A tugger's two-wheeled drive unit must rock 2 degrees each way under its vertical spindle, so that both tyres touch an uneven floor. Two pins on one fore-and-aft line, one at each end of the spindle's head, form the pivot. Design the pin.

Distances run outward from the flat on the spindle's head:
- The head has a 10 H7 hole. Its wall is 14 mm thick, and electric leads run in the bore behind it.
- A plain flanged bush, bore 10 mm, sits in a 12 mm plate. The flange, 18 mm across, faces the head with its face at 2 mm. The plate's far side is at 15 mm.
- A gearmotor stands at 21 mm.
- Loads: up to 1100 N across the pin and 500 N along it, pushing the flange toward the head.
- The pin stays fixed in the head and turns in the bush.
- 600 a year.

The pin has to be fast in one part, free in the other, and take thrust between them. One turned piece of C45, blackened, does all three.

The spigot is 10.03 mm for a press fit in the H7 hole. It is 13 mm long, so it ends 1 mm short of the bore with the leads. The journal is 9.97 mm, to run in the bush, and ends flush with the plate.

Between them a collar, 18 mm across like the bush's flange, stops the press fit at the right depth and takes the 500 N. It is 1.8 mm thick, which leaves 0.2 mm of end play.

With 1100 N at the middle of the bush, 8 mm from the head, bending is 8.8 N m, or 89 MPa in the spigot. C45 needs no hardening for that.

The model, in CadQuery:

```python
"""Rock pin. Pressed into the spindle's head up to its collar, which takes the pull from the bush's flange."""

import cadquery as cq

SLOT_PLAY = 0.2
SADDLE = 12
SADDLE_X = 38
ROCK_D = 10
ROCK_FIT = 0.03
ROCK_SPIGOT = 13
ROCK_BUSH = (12, 18, 1)  # ISO 3547 flanged bush: outside, flange, flange's thickness
HEAD_FLATS = 58

end = SADDLE_X + (SADDLE - HEAD_FLATS) / 2
spigot, journal, collar = ROCK_D + ROCK_FIT, ROCK_D - ROCK_FIT, end - SADDLE - ROCK_BUSH[2] - SLOT_PLAY

result = (
    cq.Workplane("XY")
    .circle(ROCK_BUSH[1] / 2)
    .extrude(collar)
    .edges("%CIRCLE")
    .chamfer(0.3)
    .faces(">Z")
    .workplane()
    .circle(journal / 2)
    .extrude(end - collar)
    .faces(">Z")
    .edges()
    .chamfer(0.8)
    .faces("<Z")
    .workplane()
    .circle(spigot / 2)
    .extrude(ROCK_SPIGOT)
    .faces("<Z")
    .edges()
    .chamfer(0.8)
)
```
